Design the pivot on which a hydraulic knee damper swings inside its frame, one from each side. The damper pushes with up to 10.4 kN, shared equally, and rocks a few degrees at each step.

Measure inward from the frame's outer face. The aluminium frame wall is 7 mm thick and is tapped M12 x 1. The damper's face lies at 8 mm. A flanged PTFE-lined bush, 10 mm bore, reaches from there to 15 mm, with its flange in front of the face. The hole behind it ends at 16.3.

The pivot goes in from outside, after the damper is in place. Outside the wall you have 6 mm of height and a circle of 20 mm. Sweat can reach it. We need 600 a year.

The pivot has to pass through the frame wall and end in the bush, so thread and journal are one piece. It is turned from 420, hardened and tempered, and the journal is ground to 9.96 mm.

Each side takes 5.2 kN, or 74 MPa on the 10 x 7 mm bush. The load acts at 11.5 mm, some 4.8 mm beyond the thread's end, which makes 25 N m. With the key's hexagon taken out, the journal sees about 280 MPa of bending. A 0.5 mm fillet joins it to the thread.

The journal ends at 15 mm, so it fills the bush up to its own 0.6 mm chamfer and stays off the hole's floor. The M12 x 1 thread ends at 6.7 mm, inside the wall, so it can't touch the bush's flange.

A 17 mm head, 2.5 mm high, stops it on the frame, and medium threadlocker on the M12 x 1 keeps the damper's rocking from unscrewing it. The 5 mm hexagon is broached right through and takes a key from outside.

CAD program (FreeCAD, mm):

```python
"""Stub shaft. z = 0 is the frame's outer face and z points outward, so depths into the frame are negative.
WALL_IN and PAD_OUT count from the frame's middle."""

import math

import FreeCAD as App
import Part
from FreeCAD import Vector

RUN = 0.04
PIN_D = 10
WALL_IN = 21
PAD_OUT = 28
STUB_HEAD_D = 17
STUB_HEAD_HIGH = 2.5
STUB_LONG = 15
STUB_KEY = 5
STUB_FILLET = 0.5
STUB_THREAD_D = 12
STUB_THREAD_LOW = WALL_IN - PAD_OUT + 0.3
STUB_THREAD_HIGH = -1.5


r, journal, wall = STUB_THREAD_D / 2, (PIN_D - RUN) / 2, STUB_THREAD_LOW
head = STUB_HEAD_D / 2

# Half section, from the top of the journal's fillet round to its foot
corners = [
    (journal + STUB_FILLET, wall),
    (r - 0.4, wall),
    (r, wall + 0.4),
    (r, STUB_THREAD_HIGH),
    (r - 0.7, STUB_THREAD_HIGH),
    (r - 0.7, 0),
    (head, 0),
    (head, STUB_HEAD_HIGH - 1),
    (head - 1, STUB_HEAD_HIGH),
    (0, STUB_HEAD_HIGH),
    (0, -STUB_LONG),
    (journal - 0.6, -STUB_LONG),
    (journal, -STUB_LONG + 0.6),
    (journal, wall - STUB_FILLET),
]
points = [Vector(x, 0, z) for x, z in corners]
bend = STUB_FILLET * (1 - math.sqrt(0.5))
fillet = Part.Arc(points[-1], Vector(journal + bend, 0, wall - bend), points[0]).toShape()
profile = Part.Face(Part.Wire(Part.makePolygon(points).Edges + [fillet]))
stub = profile.revolve(Vector(0, 0, 0), Vector(0, 0, 1), 360)

# Hexagon socket, STUB_KEY across flats
key_r = STUB_KEY / 2 / math.cos(math.pi / 6)
hexagon = [Vector(key_r * math.cos(i * math.pi / 3), key_r * math.sin(i * math.pi / 3), -STUB_LONG) for i in range(6)]
key = Part.Face(Part.makePolygon(hexagon + hexagon[:1])).extrude(Vector(0, 0, 2 * STUB_LONG))

result = stub.cut(key)
Part.show(result)
```
